Please close the back of a lock's zinc chassis inside a server cabinet. Positions are from the spindle's axis on the door's outer face (x across, y up, z out, mm).

The chassis's open back lies at z −16, is 24.2 wide and ends at y −133.3. M3 holes for you are at (0, −24.5) and (0, −130.3). Clamp screws pass at (±7, −24.5) and (±7, −86.4), with the clamps' inner faces as near as z −20.5. A cam sweeps radius 16 about the spindle behind z −18.

Inside, a catch slides along y against your face, and presses it rearward with up to 36 N near y −115 as the handle shuts. A 5.7 screw head at (0, −107.9) reaches z −16.5. A gear motor, axis x −3.85, y −71 to −47, has its back at z −11.5 and must be held down.

A 10 x 7 harness socket at y −39 snaps into a panel up to 1.7 thick. Yearly need: 10,000.

The cover is a guide as well as a lid. Two screws 106 apart hold it, and the catch pushes between them. As a plain 24.2 x 1.6 strip in zinc, it gives way about 0.3 mm at the load, with 36 N at 15 mm from the lower screw. A plastic of 2.4 GPa would bend some 35 times as far, so it is a zinc die casting with one parting plane.

The 1.6 wall suits the socket's barbs and ends at z −17.6, clear of the clamps. The top edge stops at y −17.5, outside the cam's sweep.

A round blister, 1.3 deep, gives the arm's screw head room without thickening the whole plate. A rib 1.2 thick and 4.5 high reaches in to the motor's back and holds it in its cradle, which saves a separate strap.

All six screw holes are cored at 3.4. The plate is flush with the chassis's drafted back edge at both sides and at the foot, so it passes the door's cut-out with it.

CAD program (OpenSCAD, mm):

```openscad
// Rear cover.

$fn = 96;
eps = 0.01;

CORE_Y = -102.5;
LOBE_PITCH = 10.8;
PLUG_Y = CORE_Y - LOBE_PITCH / 2;
BOX_HALF = 12.3;
BOX_END = -133.5;
BOX_BACK = -16;
CLAMPS = [-24.5, -86.4];
CLAMP_X = 7;
CLAMP_SCREWS = [for (y = CLAMPS, x = [-CLAMP_X, CLAMP_X]) [x, y]];
COVER_SCREWS = [[0, CLAMPS[0]], [0, -130.3]];
BOX_HOLES = concat(CLAMP_SCREWS, COVER_SCREWS);
COVER_T = 1.6;
SOCKET_Y = -39;
SOCKET_W = 10;
SOCKET_H = 7;
MOTOR_X = -3.85;
MOTOR_Y = -71;
MOTOR_Z = -6.5;

y0 = BOX_END + 0.2;
y1 = CLAMPS[0] + 7;

// rectangular frustum from z0 to z1, with the given size at z = 0
module tapered_rect(size, z0, z1, taper) {
    bottom = [for (s = size) s - 2 * z0 * tan(taper)];
    top = [for (s = size) s - 2 * z1 * tan(taper)];
    translate([0, 0, z0])
        linear_extrude(height = z1 - z0, scale = [top[0] / bottom[0], top[1] / bottom[1]])
            square(bottom, center = true);
}

// one corner of the plate: drafted side, rounded outer edge
module corner(r, taper, edge_r, steps = 16) {
    arc_x = r - (COVER_T - edge_r) * tan(taper) - edge_r / cos(taper);
    arc_z = -COVER_T + edge_r;
    rotate_extrude()
        polygon(concat(
            [[0, -COVER_T], [0, 0], [r, 0]],
            [for (i = [0:steps])
                let (a = taper + (90 - taper) * i / steps)
                [arc_x + edge_r * cos(a), arc_z - edge_r * sin(a)]]
        ));
}

module plate() {
    r = 2;
    x = BOX_HALF - 0.2 - r;
    hull()
        for (cx = [-x, x], cy = [y0 + r, y1 - r])
            translate([cx, cy, BOX_BACK])
                corner(r, taper = 2, edge_r = 0.7);
}

module cover() {
    difference() {
        union() {
            plate();

            // a blister over the arm screw
            blister_h = COVER_T + 1.3;
            translate([0, PLUG_Y, BOX_BACK - blister_h])
                cylinder(h = blister_h, r1 = 12.5 / 2 - blister_h * tan(5), r2 = 12.5 / 2);
        }
        translate([0, PLUG_Y, BOX_BACK - 1.3])
            cylinder(h = 1.3 + eps, r1 = 9 / 2 - 1.3 * tan(5), r2 = 9 / 2 + eps * tan(5));

        for (p = BOX_HOLES)
            translate([p[0], p[1], BOX_BACK - COVER_T - eps])
                cylinder(h = COVER_T + 2 * eps, d = 3.4);

        // the socket opening widens towards the outside
        flare = 2 * COVER_T * tan(2);
        translate([0, SOCKET_Y, BOX_BACK - COVER_T])
            tapered_rect([SOCKET_W + 0.2 + flare, SOCKET_H + 0.2 + flare],
                         -eps, COVER_T + eps, taper = 2);
    }

    // holds the motor down
    translate([MOTOR_X, MOTOR_Y + 23 / 2, BOX_BACK])
        tapered_rect([1.2, 23], -eps, MOTOR_Z - 5 - BOX_BACK, taper = 1);
}

cover();
```
